- Holds 12 litres of petrol, with air above, inside a drone's pod.
- Datum: x aft from the nose, y from the centreline, z from the ground.
- Room lengthwise: between frames at x 774.5 and x 1190. Ribs overhead begin at z 406.
- Pod's outer skin at z 370: y ±164 at x 780, ±157 at x 900, ±135 at x 1180. Its keel is at z 245 to x 900, rising to z 254 at x 1180. The skin curves in smoothly below.
- Two cradles support it from below at x 860 to 866 and x 1080 to 1086, each with a 20 mm strap.
- The only opening must lie behind the rear frame, which is 4 mm thick. A 48 mm hole with a grommet is centred there at y 0, z 370.
- Closure: an expanding stopper for a 38 mm hole.
- Load: 8.9 kg of fuel at 3 g, 261 N; vibration; -10 to 45 °C.
- 100 a year.

Twelve litres need nearly all the room, so the tank has to follow the pod. A welded box would waste the curved corners and add seams that could leak. Rotational moulding in HDPE gives a seamless hollow shape from a fairly cheap two-part mould, which suits 100 a year.

The wall is 2.5 mm. The body runs from about x 779 to 1186 and up to z 403, which leaves about 5 mm to the front frame, 4 mm to the rear one and 3 mm below the ribs. At z 370 and at the keel it stays 10 mm inside the pod's outer skin, which leaves room for cradles and straps. In the curve between them, near z 320, the gap narrows to about 5 mm. Less the pod's 1.5 mm wall, a 1.2 mm strap and some play, that leaves the cradles only about 2 mm deep there.

The section is widest at z 370, where the mould parts, and leans in above and below so that it releases. Ends curve in over 24 mm, because powder covers tight corners poorly.

A 45 mm neck reaches x 1210, 16 mm past the rear frame. Its closed end is opened to 38 mm after moulding, which gives the stopper a clean edge.

The model, in CadQuery:

```python
"""Fuel tank. 12 litres, and air above them. The seamless shell stays in the pod; stopper, clunk and hoses come out by its neck"""

import functools
import math
import cadquery as cq

POD_ROWS = [  # x, half width at the chine, top, keel
    (0, 0, 311, 311), (15, 29, 353, 299), (50, 68, 397, 285), (110, 110, 442, 270), (200, 148, 485, 255),
    (320, 173, 511, 246), (470, 182, 515, 244), (620, 182, 505, 244), (770, 176, 497, 244), (900, 168, 496, 245),
    (1100, 155, 493, 249), (1280, 131, 485, 261), (1430, 96, 471, 279)]
POD_FULLNESS = {1: 2.2, -1: 3}  # above and below the chine; 2 is an ellipse
POD_LEAN = 8
SEAM_X = 770
CHINE_RISE = 9  # the chine climbs from the nose to the wing at this angle
TANK_X, TANK_TOP, TANK_MID, TANK_ROOM, TANK_EDGE, TANK_WALL = (779, 1186), 403, 370, 10, 24, 2.5
NECK_D = 45
NECK_X = 1210
STOPPER_D = 38
WING_Z = 433


def tan(degrees):
    return math.tan(math.radians(degrees))


def sin(degrees):
    return math.sin(math.radians(degrees))


def cos(degrees):
    return math.cos(math.radians(degrees))


def steps(a, b, count):
    return [a + (b - a) * k / (count - 1) for k in range(count)]


def bunched(a, b, count):
    """Steps that close up toward both ends, where a loft would wave."""
    return [a + (b - a) * (1 - cos(angle)) / 2 for angle in steps(0, 180, count)]


def straight(rows, t):
    """The row at t, on straight lines between the rows."""
    a, b = next(((a, b) for a, b in zip(rows, rows[1:]) if t <= b[0]), rows[-2:])
    return [u + (v - u) * (t - a[0]) / (b[0] - a[0]) for u, v in zip(a[1:], b[1:])]


def fair(rows, t):
    """The row at t, on smooth curves through the rows that never overshoot them."""
    k = next((k for k in range(len(rows) - 1) if t <= rows[k + 1][0]), len(rows) - 2)

    def rate(j):
        a, b = rows[min(max(j, 0), len(rows) - 2)], rows[min(max(j, 0), len(rows) - 2) + 1]
        return [(v - u) / (b[0] - a[0]) for u, v in zip(a[1:], b[1:])]

    def slope(j):
        return [2 * p * q / (p + q) if p * q > 0 else 0 for p, q in zip(rate(j - 1), rate(j))]

    h = rows[k + 1][0] - rows[k][0]
    s = (t - rows[k][0]) / h
    return [(1 + 2 * s) * (1 - s) ** 2 * a + s * (1 - s) ** 2 * h * p + s * s * (3 - 2 * s) * b + s * s * (s - 1) * h * q
            for a, b, p, q in zip(rows[k][1:], rows[k + 1][1:], slope(k), slope(k + 1))]


def parallel(outline, t, off):
    """The section outline(t) of a body, moved outward by off, square to the body's surface."""
    here, there, moved = outline(t), outline(t + 0.01), []
    for k, (p, q) in enumerate(zip(here, there)):
        a, b = here[max(k - 1, 0)], here[min(k + 1, len(here) - 1)]
        nu, nv = (b[1] - a[1]) / math.dist(a, b), (a[0] - b[0]) / math.dist(a, b)
        reach = off * math.hypot(1, ((q[0] - p[0]) * nu + (q[1] - p[1]) * nv) / 0.01)
        moved.append((p[0] + nu * reach, p[1] + nv * reach))
    return moved


def to_level(p, q, level):
    """Where the line from q through p reaches the level."""
    return (p[0] + (q[0] - p[0]) * (level - p[1]) / (q[1] - p[1]), level)


def spline(points):
    return cq.Edge.makeSpline([cq.Vector(*p) for p in points], parameters=list(range(len(points))))


def rod(d, start, end):
    """A rod along x, on the axis of the neck."""
    return cq.Workplane("YZ", origin=(start, 0, TANK_MID)).circle(d / 2).extrude(end - start)


def chine(x):
    return WING_Z - max(SEAM_X - x, 0) * tan(CHINE_RISE)


def pod_row(x):
    return fair([(math.sqrt(row[0]), *row[1:]) for row in POD_ROWS], math.sqrt(x))


def arch(half, high, fullness, lean, count):
    """Points over a superelliptic arch whose sides lean in."""
    points = []
    for angle in steps(0, 180, count):
        r = (abs(cos(angle)) ** fullness + abs(sin(angle)) ** fullness) ** (-1 / fullness)
        points.append(((half - min(high * tan(lean), half / 2) * r * sin(angle)) * r * cos(angle), high * r * sin(angle)))
    return points


@functools.cache
def pod_line(x, side, inset=0, past=0, count=25):
    """(y, z) over the upper (1) or lower (-1) half of the pod at x, inset from its skin, ending past the chine."""
    def outline(at):
        half, top, keel = pod_row(at)
        high = top - chine(at) if side > 0 else chine(at) - keel
        return [(y, h + side * chine(at)) for y, h in arch(half, high, POD_FULLNESS[side], POD_LEAN, count)]

    points, level = parallel(outline, x, -inset), side * chine(x) - past
    points[0], points[-1] = to_level(points[0], points[1], level), to_level(points[-1], points[-2], level)
    return [(y, side * h) for y, h in points]


def pod_y(x, z, inset=0):
    """Half width of the pod at x and z."""
    side = 1 if z >= chine(x) else -1
    return straight([(side * h, y) for y, h in pod_line(x, side, inset, 0, 181)[:91]], side * z)[0]


def tank_runs(x, inset=0):
    """The upper and lower outline of the tank at x: it follows the belly."""
    half, keel = pod_y(x, TANK_MID) - TANK_ROOM - inset, pod_row(x)[2] + TANK_ROOM + inset
    upper = [(y, TANK_MID + h) for y, h in arch(half, TANK_TOP - inset - TANK_MID, 5, 3, 25)]
    lower = [(y, TANK_MID - h) for y, h in arch(half, TANK_MID - keel, 2.5, 6, 25)]
    return upper, lower[::-1]


def tank_ring(x, inset=0, at=None):
    return cq.Wire.assembleEdges(
        [spline([(x if at is None else at, y, z) for y, z in run]) for run in tank_runs(x, inset)])


def tank_body(wall=0):
    x0, x1 = TANK_X[0] + TANK_EDGE, TANK_X[1] - TANK_EDGE
    r = TANK_EDGE - wall
    ends = [cq.Solid.makeLoft([tank_ring(x, wall + r * (1 - cos(a)), x + side * r * sin(a)) for a in steps(0, 80, 5)])
            for x, side in ((x0, -1), (x1, 1))]
    neck = rod(NECK_D - 2 * wall, x1 - 2, NECK_X - wall)
    middle = cq.Solid.makeLoft([tank_ring(x, wall) for x in bunched(x0, x1, 9)])
    return cq.Workplane(obj=middle.fuse(*ends, neck.val()).clean())


result = (
    tank_body()
    .cut(tank_body(TANK_WALL))
    .cut(rod(STOPPER_D, NECK_X - 2 * TANK_WALL, NECK_X))
)
```
